The upper half of a window robot's body, which carries the cover and takes a 51 N pull by hand. In mm from the body's centre on the glass, z outward: lower shell at z 34.5, outline 274.8 x 123.8, which is 0.6 inside this part's 276 x 125, with a tongue 2 high, 1.4 in from the latter; its screw towers end at z 41 at (13, -54.5), (-13, 54.5), and z 31.5 at (±84, ±52.5). The cover's underside domes from z 84.8; its posts end at z 64.5 at (±76, ±34); its wiring needs x ±100, y ±23 clear. Grip panels 2.6 thick fill both sides above z 52, 91 wide at the foot, widening by 26 degrees a side. A tank window, 61 wide, z 25.5 to 45.5, opens at +x; nozzles, 23.2 wide, top z 47.3, at (-28, -62), (28, 62). Each nozzle has a wing on either side, 13.5 to 20 from its middle and up to z 44, with its outer face 59.25 from the body's middle and a post of the lower shell behind it; keep the wings from moving outward. Hold down the battery (top z 52.4, x -115) and tank (top z 59, x 106 on). Wet; 60,000 a year.

A thin skin with this many fixings, at 60,000 a year, is a moulding. I use ABS with 2.2 mm walls, drawn along z. The side band leans in 0.5 mm over 15 mm. The sides of the window lean 3 degrees, so cavity and core shut on each other without slides. Those of the nozzle notches lean 3 degrees too over their first 1.8 mm, which takes 0.09 mm; with 0.04 mm they would lean only 1.3 degrees, and the steel would scuff.

Six bosses hang down to the towers, each tied to the side wall by a rib. The lower rim is recessed to lap over the tongue. An opening of about 213 x 53 mm in the top clears the wiring. In the deck round it, four cups take the cover's posts on 2 mm floors, screwed from beneath so that no head shows.

Each grip panel bears on ledges at its ends. Four lips stand behind its foot to z 54.5 and take the hand's squeeze. They are 1.5 mm thick, with 0.2 mm of play behind the panel. A seat cut right across the body would take them off at z 51.8, 0.2 mm below the foot, where they would hold nothing, so up to z 54.5 the seat goes only 2.8 mm deep. Three ribs end at z 53.8, which leaves 1.4 mm over the battery for a soft pad. Two more reach the tank's top at z 59.

The model, in CadQuery:

```python
"""Upper shell. White band, shoulder, and the deck that carries the cover."""

import math
import cadquery as cq

DRAFT = 1.0
SHUT_OFF = 3.0  # the lean of a notch's edge, where cavity and core shut on each other
CORNER_R, ROOT_R = 1.0, 0.7  # inside radii between walls, and at the roots of ribs and bosses
SEAM_GAP = 0.2
BOSS_D, PILOT_D, CLEAR_D = 5.6, 2.1, 2.9  # for 2.6 mm thread-forming screws
RIB = 1.2
PLATE = 2.0
DISC_X = 75.0
HALF_L, HALF_W, FULLNESS = 138.0, 62.5, 0.65
WALL = 2.2
FLOOR_Z = 20.0
SEAM_Z = 34.5
CREASE_Z = 49.5
FLOOR_TOP = FLOOR_Z + PLATE
CREASE_INSET = 0.5
CREASE_R = 2.5
RIDGE_Z, RIDGE_L, RIDGE_W, RIDGE_STRAIGHT, RIDGE_FULLNESS = 80.0, 111.0, 46.0, 54.0, 0.45  # the outline that the shoulder aims at
CROWN_Z = 87.0  # the cover's top; 85 when the cleaning pads' pile is pressed to the glass
CROWN_ALONG, CROWN_ACROSS = (125.0, 12.0, 11.0), (45.0, 8.0)  # how far out, and how much the dome has fallen there (evenly, and more toward the ends)
LAP_H, LAP_INSET = 2.0, 1.4
PANEL_Z, PANEL_FOOT, PANEL_LEAN, PANEL_R = 52.0, 45.5, 26.0, 15.0
PANEL_T = 2.6
SCOOP_HALF = 60.0
PANEL_LIPS = (-22.0, -7.0, 7.0, 22.0)
PANEL_PLAY = 0.2
WINDOW_W, WINDOW_Z, WINDOW_R = 61.0, (25.5, 45.5), 2.5
SIDE_TOWERS, END_TOWERS = [(13.0, -54.5), (-13.0, 54.5)], [(sx * 84.0, sy * 52.5) for sx in (1, -1) for sy in (1, -1)]
TOWERS = [(SIDE_TOWERS, 41.0, PANEL_Z - SEAM_GAP), (END_TOWERS, 31.5, 64.0)]  # places, where they meet the upper shell's bosses, and where these are rooted
SIDE_PILOT_L = 9.0
END_PILOT_L = 23.5
COVER_POSTS = [(sx * 76.0, sy * 34.0) for sx in (1, -1) for sy in (1, -1)]
COVER_POST_Z = 64.5
DECK_OPENING = (212.0, 52.0)
TANK_TOP = 59.0
RECESS_X = 132.0
NOZZLE_X, NOZZLE_Y, NOZZLE_W, NOZZLE_Z = -28.0, -62.1, 23.2, (25.3, 47.3)
NOZZLE_T = 2.85
WING_Z = (26.0, 36.2, 44.0)
WING_RIB_X = 18.6
BATTERY = (21.0, 52.0, 29.0)
BATTERY_Z = 23.4
BATTERY_TOP = BATTERY_Z + BATTERY[2]
SIDES = [cq.Location((0, 0, 0)), cq.Location((0, 0, 0), (0, 0, 1), 180)]


def slope(degrees):
    return math.tan(math.radians(degrees))


def cones(places, d, z0, z1, draft=DRAFT):
    """Bosses or holes of diameter d at z0 that narrow toward z1."""
    high, way = abs(z1 - z0), cq.Vector(0, 0, math.copysign(1, z1 - z0))
    if not draft:
        return [cq.Solid.makeCylinder(d / 2, high, cq.Vector(x, y, z0), way) for x, y in places]
    return [cq.Solid.makeCone(d / 2, d / 2 - high * slope(draft), high, cq.Vector(x, y, z0), way) for x, y in places]


def rib(a, b, z0, z1, thick=RIB, draft=0.6):
    """A drafted rib from a to b that is rooted at z0."""
    along = (cq.Vector(*b) - cq.Vector(*a)).normalized()
    across, thin = cq.Vector(-along.y, along.x), abs(z1 - z0) * slope(draft)

    def ends(z, less):
        corners = ((a, 1, -1), (b, -1, -1), (b, -1, 1), (a, 1, 1))
        return cq.Wire.makePolygon(
            [cq.Vector(*p, z) + along * (e * less) + across * (s * (thick / 2 - less)) for p, e, s in corners],
            close=True,
        )

    return cq.Solid.makeLoft([ends(z0, 0), ends(z1, thin)], True)


def edges_at(body, z):
    """The edges that lie in that level."""
    return body.edges().filter(lambda e: abs(e.Center().z - z) < 0.01)


def quarter(z, half_l, half_w, straight, fullness):
    """The poles of one rounded corner of the body's plan."""
    return [
        cq.Vector(straight, half_w, z),
        cq.Vector(straight + fullness * (half_l - straight), half_w, z),
        cq.Vector(half_l, fullness * half_w, z),
        cq.Vector(half_l, 0, z),
    ]


def row(z, inset):
    return (z, HALF_L - inset, HALF_W - inset, DISC_X, FULLNESS)


def plan(*sizes):
    poles = quarter(*sizes)

    def corner(sx, sy):
        return [cq.Vector(sx * p.x, sy * p.y, p.z) for p in poles][:: -sx * sy]

    a, b, c, d = corner(1, -1), corner(1, 1), corner(-1, 1), corner(-1, -1)
    return cq.Wire.assembleEdges(
        [
            cq.Edge.makeBezier(a),
            cq.Edge.makeBezier(b),
            cq.Edge.makeLine(b[-1], c[0]),
            cq.Edge.makeBezier(c),
            cq.Edge.makeBezier(d),
            cq.Edge.makeLine(d[-1], a[0]),
        ]
    )


def hull(*rows):
    return cq.Workplane(obj=cq.Solid.makeLoft([plan(*r) for r in rows], True))


def upper_rows(wall=0.0):
    """White band and shoulder, that far under the skin."""
    return [
        row(SEAM_Z, wall),
        row(CREASE_Z - wall / 3, CREASE_INSET + wall),
        (RIDGE_Z - wall / 3, RIDGE_L - wall, RIDGE_W - wall, RIDGE_STRAIGHT, RIDGE_FULLNESS),
    ]


def shoulder_y(z, wall=0.0):
    """Half the width of the flat side of the shoulder at that height."""
    (z0, _, y0, *_), (z1, _, y1, *_) = upper_rows(wall)[1:]
    return y0 + (y1 - y0) * (z - z0) / (z1 - z0)


def dome(depth=0.0):
    """All that lies deeper than that under the cover's crown."""
    crown = cq.Face.makeSplineApprox(
        [[cq.Vector(x, y, dome_z(x, y, depth)) for y in range(-70, 71, 14)] for x in range(-150, 151, 25)],
        tol=0.001,
    )
    return cq.Workplane(obj=cq.Solid.extrudeLinear(crown, cq.Vector(0, 0, -90)))


def dome_z(x, y, depth=0.0):
    (length, fall, end_fall), (width, side_fall) = CROWN_ALONG, CROWN_ACROSS
    return CROWN_Z - depth - fall * (x / length) ** 2 - end_fall * (x / length) ** 4 - side_fall * (y / width) ** 2


def trough(grow=0.0):
    """The grip panel's outline, drawn right across the body."""
    foot, z = PANEL_FOOT + grow * 0.65, PANEL_Z - grow
    brim = foot + 50 * slope(PANEL_LEAN)
    return (
        cq.Workplane("XZ", origin=(0, HALF_W + 10, 0))
        .polyline([(-foot, z), (foot, z), (brim, z + 50), (-brim, z + 50)])
        .close()
        .extrude(2 * (HALF_W + 10))
        .edges("|Y")
        .edges("<Z")
        .fillet(PANEL_R + grow)
    )


def window(grow=0.0, reach=(RECESS_X - 8, HALF_L + 4)):
    """The tank's window through both shells; its sides lean in from the seam, where the moulds shut off."""
    w, (z0, z1) = WINDOW_W / 2 + grow, (WINDOW_Z[0] - grow, WINDOW_Z[1] + grow)
    side = [(w - (SEAM_Z - z0) * slope(SHUT_OFF), z0), (w, SEAM_Z), (w - (z1 - SEAM_Z) * slope(SHUT_OFF), z1)]
    return (
        cq.Workplane("YZ", origin=(reach[0], 0, 0))
        .polyline(side + [(-y, z) for y, z in side[::-1]])
        .close()
        .extrude(reach[1] - reach[0])
        .edges("|X")
        .filter(lambda e: abs(e.Center().z - SEAM_Z) > 1)
        .fillet(WINDOW_R + grow)
    )


def nozzle_notches(grow=SEAM_GAP, reach=4.0):
    """The nozzle's outline; its sides lean in from the seam, where the moulds shut off."""
    w, z0, z1 = NOZZLE_W / 2 + grow, NOZZLE_Z[0] - grow, NOZZLE_Z[1] + grow
    foot, spring = w - (SEAM_Z - z0) * slope(SHUT_OFF), z1 - w + 0.6
    brow = w - (spring - SEAM_Z) * slope(SHUT_OFF)  # half the width where the arc springs
    notch = (
        cq.Workplane("XZ", origin=(NOZZLE_X, NOZZLE_Y - reach, 0))
        .polyline([(-brow, spring), (-w, SEAM_Z), (-foot, z0), (foot, z0), (w, SEAM_Z), (brow, spring)])
        .threePointArc((0, z1), (-brow, spring))
        .close()
        .extrude(-(reach + 7))
        .edges("|Y")
        .edges("<Z")
        .fillet(0.8 + grow)
    )
    return [notch.val().moved(side) for side in SIDES]


def panel_ledges():
    """Ledges that bear the ends of the grip panels"""
    return (
        hull(*upper_rows(WALL - 0.7)[1:])
        .cut(hull(*upper_rows(WALL + 1.6)[1:]))
        .intersect(trough(1.6))
        .cut(rib((0, -HALF_W - 5), (0, HALF_W + 5), RIDGE_Z + 1, CREASE_Z - 2, 2 * PANEL_FOOT - 12, 2))
    )


def panel_lips():
    """Lips behind the foot of each grip panel, which take the hand's squeeze"""
    behind = PANEL_T + PANEL_PLAY + 1.5
    profile = ((1.6, CREASE_Z - 1), (2.4, CREASE_Z - 1), (behind, PANEL_Z - 1), (behind, PANEL_Z + 2.5), (1.6, PANEL_Z + 2.5))
    lips = (
        cq.Workplane("YZ", origin=(-SCOOP_HALF, 0, 0))
        .polyline([(shoulder_y(z) - depth, z) for depth, z in profile])
        .close()
        .extrude(2 * SCOOP_HALF)
        .intersect(cq.Compound.makeCompound([rib((x, 40), (x, HALF_W), PANEL_Z + 3, CREASE_Z - 2, 5.0) for x in PANEL_LIPS]))
    )
    return [lip.moved(side) for side in SIDES for lip in lips.solids().vals()]


def panel_seats():
    """What the grip panels take out of the upper shell. Up to z 54.5 it goes no deeper than the panel and its play, and so leaves the lips standing."""
    core = (
        cq.Workplane("YZ", origin=(-100, 0, 0))
        .polyline([(s * (shoulder_y(z) - PANEL_T - PANEL_PLAY), z) for s, z in ((-1, 45), (1, 45), (1, 110), (-1, 110))])
        .close()
        .extrude(200)
    )
    return trough(SEAM_GAP).cut(core).union(trough(-2.5))


room = edges_at(hull(*upper_rows(WALL)), upper_rows(WALL)[1][0]).fillet(CORNER_R)
room = room.intersect(dome(WALL + SEAM_GAP + PLATE))

inside = cq.Workplane()
for places, foot, root in TOWERS:
    bosses = cones(places, BOSS_D + 0.4, root, foot, 0.7)
    webs = [rib((x, y), (x, math.copysign(HALF_W, y)), root, max(foot, SEAM_Z + LAP_H) + 1, 1.5, 0.6) for x, y in places]
    inside = inside.union(cq.Workplane().add(bosses + webs))
# ribs that hold the battery and the tank down
inside = inside.union(
    cq.Workplane().add([rib((-122, y), (-108, y), 70, BATTERY_TOP + BATTERY_Z - FLOOR_TOP, 1.6, 0.6) for y in (-13, 0, 13)])
)
inside = inside.union(cq.Workplane().add([rib((108, y), (120, y), 70, TANK_TOP, 1.4, 0.6) for y in (-14, 14)]))
# ribs before the top of each nozzle's wings, which wedge them against the lower shell's posts
before = NOZZLE_Y + NOZZLE_T + 0.1
wing_ribs = [
    rib((NOZZLE_X + x, -HALF_W), (NOZZLE_X + x, before), PANEL_Z - 1, WING_Z[2] - 3, RIB, 1.0).moved(side)
    for side in SIDES
    for x in (-WING_RIB_X, WING_RIB_X)
]
inside = inside.union(cq.Workplane().add(wing_ribs))
inside = inside.union(cq.Workplane().add(cones(COVER_POSTS, BOSS_D + 5.4, 76, COVER_POST_Z - PLATE, 2)))
inside = inside.intersect(hull(row(FLOOR_Z, WALL / 2), *upper_rows(WALL / 2)[1:]))

part = edges_at(hull(*upper_rows()), CREASE_Z).fillet(CREASE_R)
part = part.cut(room)
part = part.cut(hull(row(SEAM_Z - 1, LAP_INSET - 0.25), row(SEAM_Z + LAP_H + SEAM_GAP, LAP_INSET - 0.1)))
part = part.union(cq.Workplane().add(inside).add(panel_ledges()).add(panel_lips()))

deck = max(
    (f for f in part.faces().vals() if f.normalAt().z < -0.9 and f.Center().z > CREASE_Z),
    key=lambda f: f.Area(),
)
roots = sorted(deck.innerWires(), key=lambda w: w.Length())[:-1]
part = part.newObject([e for w in roots for e in w.Edges()]).fillet(ROOT_R)  # round the cups and ribs
part = part.intersect(dome(WALL + SEAM_GAP))

opening = (
    cq.Workplane("XY", origin=(0, 0, 61))
    .placeSketch(cq.Sketch().rect(*DECK_OPENING).vertices().fillet(10))
    .extrude(25, taper=-2)
)
part = part.cut(opening)
part = part.cut(panel_seats())
part = part.cut(cq.Workplane().add(window(SEAM_GAP)).add(nozzle_notches()))
part = part.cut(
    cq.Workplane().add(cones(COVER_POSTS, BOSS_D + 0.4, COVER_POST_Z, 80, -2) + cones(COVER_POSTS, CLEAR_D, COVER_POST_Z, 60, 0))
)
pilots = [
    hole
    for (places, foot, _), deep in zip(TOWERS, (SIDE_PILOT_L, END_PILOT_L))
    for hole in cones(places, PILOT_D + 0.1, foot, foot + deep, 0.6)
]
part = part.cut(cq.Workplane().add(pilots))

result = part
```
